Outboard support for a track sprocket's shaft on a mower. Datum: the shaft's axis, and a plane 5.5 mm outboard of the sprocket's hub, which the support may touch but not cross.

- The shaft's end is 15 mm and runs in a self-aligning bearing, 35 x 14 mm, pushed in from the inboard side. It must be possible to drive the bearing out again.
- The support stands on a flat plate whose top is 121.65 mm below the axis. The plate reaches from 9.5 mm inboard of the datum plane to 19.5 outboard, and from 100 mm ahead of the axis to 99 behind.
- M8 fasteners stand on that plate, 4 mm outboard of the datum plane: 82 mm ahead of the axis, 4 behind and 86 behind; each needs an 18 mm circle and a spanner.
- Load: 2 kN across the axis, in any direction.
- Mud and stones. 600 a year.

The support is an upright plate with two legs, cut from 19.05 mm S235. The bearing sets the thickness: its 14 mm seat leaves a 5 mm shoulder behind it. A 25 mm hole through the shoulder lets a drift reach the bearing. A 25 mm core plug, 4 mm deep, is pressed into it from outboard to keep the mud out; it is pierced and pulled before the bearing is driven out.

The head has a 39 mm radius, which leaves over 21 mm of metal round the seat. The legs spread to 62 mm ahead of the axis and 73 behind, inside the outer fasteners. The middle fastener sits in an arched gap, 78 mm wide and 47 high, with room for a spanner.

2 kN fore and aft puts 1 kN on each leg. Over half the gap's height that is 23.5 N m on a section 27 x 19 mm, about 10 MPa of bending. Stiffness and the bearing govern, not strength.

The 34.98 mm seat is a press fit. It is bored on the mill after the arch is welded to its plate, since welding would pull it out of line.

The model, in CadQuery:

```python
"""Right arch."""

from math import acos, atan2, cos, degrees, hypot, radians, sin
import cadquery as cq

LUG_T = 6.35
ARCH_T = 19.05
SIDES = (-1, 1)
SPROCKET_Z = 266
BEAM_TOP = 138
ARCH_BEARING = (15, 35, 14, 20)
ARCH_SEAT = ARCH_BEARING[1] - 0.02
ARCH_R = 39
ARCH_FEET = (-62, 73)
ARCH_GAP = (-35, 43)
ARCH_GAP_TOP = 47
ARCH_HOLE = 25
FOOT_TOP = BEAM_TOP + LUG_T


def polar(radius, angle):
    return radius * cos(radians(angle)), radius * sin(radians(angle))


side = -1

low = FOOT_TOP - SPROCKET_Z
flank = [degrees(atan2(low, y)) + s * degrees(acos(ARCH_R / hypot(y, low))) for s, y in zip(SIDES, ARCH_FEET)]
gap_mid = sum(ARCH_GAP) / 2
arch = (
    cq.Workplane("YZ")
    .moveTo(*polar(ARCH_R, flank[0]))
    .lineTo(ARCH_FEET[0], low)
    .lineTo(ARCH_GAP[0], low)
    .lineTo(ARCH_GAP[0] + 9, low + ARCH_GAP_TOP / 2)
    .threePointArc((gap_mid, low + ARCH_GAP_TOP), (ARCH_GAP[1] - 9, low + ARCH_GAP_TOP / 2))
    .lineTo(ARCH_GAP[1], low)
    .lineTo(ARCH_FEET[1], low)
    .lineTo(*polar(ARCH_R, flank[1]))
    .threePointArc((0, ARCH_R), polar(ARCH_R, flank[0]))
    .close()
    .extrude(side * ARCH_T)
)

seat, deep = ARCH_SEAT / 2, ARCH_BEARING[2]
bore = (
    cq.Workplane("XY")
    .polyline([
        (0, 0),
        (0, seat + 0.5),
        (side * 0.5, seat),
        (side * deep, seat),
        (side * deep, ARCH_HOLE / 2),
        (side * ARCH_T, ARCH_HOLE / 2),
        (side * ARCH_T, 0),
    ])
    .close()
    .revolve(360, (0, 0, 0), (1, 0, 0))
)

result = arch.cut(bore)
```
